This part is the fixed axle of a robot vehicle's front wheel, and also clamps the wheel's bearings to the steering knuckle. The datum is the knuckle's flat outer face.
- Outward from the datum come a 3 mm collar, then two bearings with a spacer between their inner rings, 45 mm over all. Bore 12 mm; inner rings 17.1 mm outside.
- The knuckle is aluminium and may be bored and threaded to suit. A cross bore of 14 mm diameter lies 35 mm deep.
- The wheel's middle plane is 23 mm out. It brings 1.3 kN upward, or 280 N upward together with 300 N sideways at the tyre's contact, 124 mm below the axis.
- The wheel must come off with a spanner from outside.
- Wet, salty floors.
- We build 400 a year.

The side force is the worse case: 300 N × 124 mm + 280 N × 23 mm = 43.6 N·m at the knuckle face. If a 9.4 mm thread neck stood there, it would see about 535 MPa at a notch. So the full shank runs on 8 mm into a reamed pilot, and the bending stress at the face is 43,600 / 169 mm³ = 258 MPa. The neck and 15 mm of M12 thread lie deeper, out of the bending. The end stops 26 mm in, 2 mm short of the cross bore.

Quenched and tempered 42CrMo4 has ample strength for this. The part is turned from 18 mm hexagon bar, so the head needs no milling.

The shank is turned to 11.975 mm. With 8 µm of zinc it becomes 11.991 mm, which still slips through the bearings. Under the head a 16 mm shoulder, 3 mm high, presses on the inner ring only.

CAD program (CadQuery, mm):

```python
"""Axle bolt."""

import math
import cadquery as cq

HUB_IN = -20
HUB_OUT = 25
SPACER_D = 16
COLLAR_L = 3
AXLE_PILOT, AXLE_RELIEF, AXLE_THREAD_L = 8, 3, 15  # the full shank enters the knuckle and takes the bending
AXLE_AF, AXLE_HEAD, AXLE_SHOULDER = 18, 8, 3
AXLE_SEAT = 11.975  # under 8 um of zinc it is 12 g6, and slips through both bearings into the pilot
AXLE_GRIP = HUB_OUT - HUB_IN + COLLAR_L
AXLE_SHANK = AXLE_GRIP + AXLE_PILOT
AXLE_L = AXLE_SHANK + AXLE_RELIEF + AXLE_THREAD_L
AXLE_BOLT = [(0, -AXLE_L), (4.8, -AXLE_L), (6, 1.2 - AXLE_L), (6, AXLE_THREAD_L - AXLE_L), (4.7, AXLE_THREAD_L - AXLE_L),
             (4.7, -AXLE_SHANK), (AXLE_SEAT / 2, -AXLE_SHANK), (AXLE_SEAT / 2, 0), (SPACER_D / 2, 0), (SPACER_D / 2, AXLE_SHOULDER), (10.5, AXLE_SHOULDER),
             (10.5, AXLE_SHOULDER + AXLE_HEAD - 1.2), (8.5, AXLE_SHOULDER + AXLE_HEAD), (0, AXLE_SHOULDER + AXLE_HEAD)]


def hexagon_bar(af, start, end):
    return (
        cq.Workplane("XY")
        .workplane(offset=start)
        .polygon(6, af / math.cos(math.radians(30)))
        .extrude(end - start)
    )


def make_axle_bolt():
    """From the shoulder that bears on the outer bearing's inner ring."""
    return (
        cq.Workplane("XZ")
        .polyline(AXLE_BOLT)
        .close()
        .revolve(360, (0, 0), (0, 1))
        .intersect(hexagon_bar(AXLE_AF, AXLE_BOLT[0][1], AXLE_BOLT[-1][1]))
    )


result = make_axle_bolt()
```
